A hydraulic jack keeps its spare oil in a tank round its cylinder, and this part is the tank's outer skin. Measured from the floor, it stands at 42 mm on a steel base, inside a rim of 112.4 mm bore. At the top it closes on the cylinder's neck, 91 mm across between 118 and 122.5 mm; below that the cylinder is 84 mm across. Both joints must hold oil for good. The ram draws 136 cm³ at full lift, and air must remain above the oil. A rubber filler plug with a 9 mm neck goes in at the back, centred at 94 mm, and marks the oil level. The skin sees almost no pressure, but knocks and splashed coolant. It must stay below the cylinder's top at 130.5 mm. The yearly need is 3,000.

With hardly any pressure inside, the skin can be thin, and 3,000 a year pays for one draw tool. I draw it from DC01, a soft drawing steel that also welds, with a 2.66 mm wall.

The outside is 112 mm, 0.2 mm a side inside the base's rim. Round the 84 mm cylinder that leaves 3,397 mm² of oil area. From 42 mm to the filler hole's lower edge at 90 mm this holds 163 cm³, against 136 cm³ drawn.

The wall turns into the top through a 30 mm radius, over eleven times its thickness, which suits drawing. The dome above the oil level holds the air. The middle is cut out to 91.4 mm after drawing, so the edge meets the neck with 0.2 mm of play for the weld.

The filler hole is 8 mm, and so squeezes the plug's 9 mm neck. It is also made after drawing, because a hole made earlier would stretch.

The part in CadQuery (millimetres):

```python
"""Shell. Heights as in the jack."""

import cadquery as cq

WELD_GAP = 0.4  # play of welded pieces
TANK_FLOOR = 42
COLLAR_TOP = 130.5
NECK_D = 91
SHELL_D, DOME_R, DOME_Z = 112, 30, 99
SHELL_T = 2.66
FILLER_D, FILLER_Z = 8, 94  # at oil level


def cup(inset):
    """The drawn shell as a solid, so far inside its outer skin."""
    return (
        cq.Workplane("XY", origin=(0, 0, TANK_FLOOR))
        .circle(SHELL_D / 2 - inset)
        .extrude(DOME_Z + DOME_R - inset - TANK_FLOOR)
        .faces(">Z")
        .edges()
        .fillet(DOME_R - inset)
    )


neck = cq.Workplane("XY").circle((NECK_D + WELD_GAP) / 2).extrude(COLLAR_TOP)
filler = cq.Workplane("XZ", origin=(0, 0, FILLER_Z)).circle(FILLER_D / 2).extrude(-SHELL_D)

shell = cup(0).cut(cup(SHELL_T)).cut(neck).cut(filler)

result = shell
```
